Design the hub for a truck's load wheel. It joins a press-on tyre to two ball bearings on a fixed stub axle.

All positions run outward from the tyre's inner edge. The tyre sits on a steel band of 219.8 mm bore (nominal 220), 100 mm wide. The bearings are 45 × 100 × 25 mm, sealed, and occupy 6 to 31 mm and 65 to 90 mm. A spacer of 56 mm outside diameter sits between their inner rings. Their outer rings turn with the hub and must be located toward each other.

Worst load is 27 kN on one wheel, with the truck laden and its mast run out. Speed is up to 1.5 m/s, on indoor concrete with small joints. We need 600 hubs a year.

At 600 a year a sand casting pays: the pattern is cheap, and iron takes the compressive load well. Only the rim, faces and bearing seats are turned.

The load turns round relative to the outer rings, so they need a tight fit. The seats are bored 0.03 mm under 100 mm. Between them the bore narrows to 88 mm, which leaves a 6 mm shoulder for each bearing and clears the spacer. The rim is 220.09 mm, which is 0.29 mm over the band's bore, for the tyre's press fit, with a chamfer at each edge to start the band.

A solid disc would be heavy and slow to cool. Ring-shaped recesses, 32 mm deep from both sides, leave a 28 mm web in the middle, a rim about 19 mm thick and 14 mm of iron round the bearings. Their walls slope by 2 mm over the depth and end in 6 mm radii, so the pattern draws from the sand.

The part in FreeCAD (millimetres):

```python
"""Load hub."""

import FreeCAD as App
import Part
from FreeCAD import Vector

LOAD_TYRE = (285, 100, 220)
LOAD_BEARING, LOAD_SEAT, HUB_RECESS = (45, 100, 25), 6, (128, 182, 32)  # 6309
BAND_FIT = 0.09  # the rim is so much over the nominal 220; the band is bored 0.2 under it
SEAT_FIT = 0.03  # a housing seat is so much under its bearing: N7
Z = Vector(0, 0, 1)


def lathe(*corners):
    """The half section of a round piece from (diameter, z) corners."""
    points = [Vector(d / 2, 0, z) for d, z in corners]
    return Part.Face(Part.makePolygon(points + points[:1]))


LOAD_END = LOAD_TYRE[1] - LOAD_SEAT - 4


def make_load_hub():
    d, b, seat = LOAD_TYRE[2] + BAND_FIT, LOAD_TYRE[1], LOAD_BEARING[1] - SEAT_FIT
    near, far = LOAD_SEAT + LOAD_BEARING[2], LOAD_END - LOAD_BEARING[2]
    hub = lathe(
        (196, 0), (d - 2, 0), (d, 1), (d, b - 1), (d - 2, b), (196, b), (188, b - 4),
        (seat + 2, b - 4), (seat, b - 5), (seat, far), (88, far), (88, near),
        (seat, near), (seat, 5), (seat + 2, 4), (188, 4),
    ).revolve(Vector(0, 0, 0), Z, 360)
    inner, outer, deep = HUB_RECESS
    recess = lathe(
        (inner, 4), (outer, 4), (outer - 4, 4 + deep), (inner + 4, 4 + deep)
    ).revolve(Vector(0, 0, 0), Z, 360)
    floor_edges = [e for e in recess.Edges if e.BoundBox.ZMin > 4 + deep - 0.1]
    recess = recess.makeFillet(6, floor_edges)
    return hub.cut(recess).cut(recess.mirror(Vector(0, 0, b / 2), Z))


result = make_load_hub()
Part.show(result)
```
